We need the fixed anchor for the track tensioner of a tracked mower. An M12 rod pushes on it through a nut, and a second nut locks it from the other side (18 mm across flats). Take the anchor point on the rod's axis as datum. The rod runs 38 mm from the face of a 10 mm steel side plate, parallel to it, and rises 14 degrees toward the front. The plate is the only thing to fix to, and at this place its top edge is cut down to 9 mm below the datum. A track roller of 62 mm radius turns close by: its centre is 60 mm ahead and 64 mm below, and its tread spans 20 to 56 mm from the plate. The rod pushes forward with up to 2.2 kN. Mud and water are constant. 400 a year.

The load acts 38 mm from the only support, so this is a short, thick bracket. I cut it from 15 mm S235 plate by laser and weld its edge to the side plate; no machining is needed.

The side plate ends 9 mm below the rod, so the block reaches down to find metal: its foot goes to 42 mm below the axis, which leaves about 33 mm of seat. The roller is in the way there. The foot is therefore only 16 mm wide and passes 4 mm beside the tread, while the body over the roller stops 20 mm below the rod and clears the tread by nearly 5 mm.

At the seat, 2,200 N × 38 mm on a 33 × 15 mm section gives about 70 MPa in bending. The rod also passes about 25 mm above the middle of the seat and twists it, which adds about 30 MPa of shear. Together they come to about 85 MPa, well under the steel's 235 MPa. The hole is 15 mm, so the rod still lines up if the weld pulls the block a little.

CAD program (FreeCAD, mm):

```python
"""Tension block.

The origin is the anchor point. x runs away from the side plate, z along the rod,
and y up and square to the rod, so it leans 14 degrees from upright.
"""

import math
import FreeCAD as App
import Part
from FreeCAD import Vector

BEAM_GAP = 76
TENSION_BLOCK_T = 15


def outline(*points):
    """A face through corners (x, y), rounded where a radius follows."""
    corners = [Vector(p[0], p[1], 0) for p in points]
    arcs = []
    for i, p in enumerate(points):
        corner = corners[i]
        if len(p) < 3:
            arcs.append((corner, None, corner))
            continue
        radius = p[2]
        back = (corners[i - 1] - corner).normalize()
        ahead = (corners[(i + 1) % len(corners)] - corner).normalize()
        half = back.getAngle(ahead) / 2
        setback = radius / math.tan(half)
        middle = corner + (back + ahead).normalize() * (radius / math.sin(half) - radius)
        arcs.append((corner + back * setback, middle, corner + ahead * setback))

    edges = []
    for i, (start, middle, end) in enumerate(arcs):
        edges.append(Part.LineSegment(arcs[i - 1][2], start).toShape())
        if middle is not None:
            edges.append(Part.Arc(start, middle, end).toShape())
    return Part.Face(Part.Wire(edges))


face = outline((-BEAM_GAP / 2, -42), (-22, -42, 5), (-22, -20, 5), (22, -20, 12), (22, 22, 12), (-20, 22, 12), (-BEAM_GAP / 2, -6))
face.translate(Vector(0, 0, -TENSION_BLOCK_T / 2))
lug = face.extrude(Vector(0, 0, TENSION_BLOCK_T))
lug = lug.cut(Part.makeCylinder(15 / 2, TENSION_BLOCK_T + 2, Vector(0, 0, -TENSION_BLOCK_T / 2 - 1)))

result = lug
Part.show(result)
```
